Job: carry the incoming 230 V line to four 16 A breakers in a rack power unit.

The breakers' M5 line studs stand in one straight row, 94.5 mm apart, all pointing the same way. Each has a hexagonal shoulder, 9 mm across flats, to seat on, and 11 mm of thread beyond it. Each breaker can sit up to 0.3 mm off its place. The supply arrives on a ring lug, 1 mm thick, on the first stud. A toothed washer, 0.6 mm, and a nut, 4.7 mm high, close every stud.

The supply is limited to 32 A in total, continuous, in still air up to 45 °C outside the case. Keep to 3.5 A/mm² or less. The earthed lid is 17.95 mm above the stud axis, and live metal must stay 3 mm from it. 3,000 a year.

Because the feed is at one end, the whole 32 A can pass the second stud on its way to the last two breakers. The section beside a hole therefore sets the size. A copper strip 12 × 2 mm with 6 mm holes leaves (12 − 6) × 2 = 12 mm², or 2.7 A/mm². A 10 mm strip would leave 8 mm² and run at 4.0, over the limit.

The 6 mm holes give 0.5 mm of play round each stud, more than the 0.3 mm a breaker can be off. The 12 mm width also covers the whole shoulder, and its top edge stays almost 12 mm from the lid. On the fed stud, rail, lug, washer and nut stack to 8.3 mm of the 11 available.

It is a flat strip with round ends, 295.5 mm long, so I have it laser-cut with no tooling, then tinned to keep the joints clean.

The part in OpenSCAD (millimetres):

```openscad
// Line rail.

$fn = 96;

BRANCHES = 4;
BRANCH_PITCH = 94.5;
RAIL_T = 2;
RAIL_W = 12;
RAIL_HOLE = 6;

eps = 0.01;

function branch_x(i) = (i - (BRANCHES - 1) / 2) * BRANCH_PITCH;

difference() {
    hull()
        for (i = [0, BRANCHES - 1])
            translate([branch_x(i), 0, 0])
                cylinder(d = RAIL_W, h = RAIL_T);

    for (i = [0 : BRANCHES - 1])
        translate([branch_x(i), 0, -eps])
            cylinder(d = RAIL_HOLE, h = RAIL_T + 2 * eps);
}
```
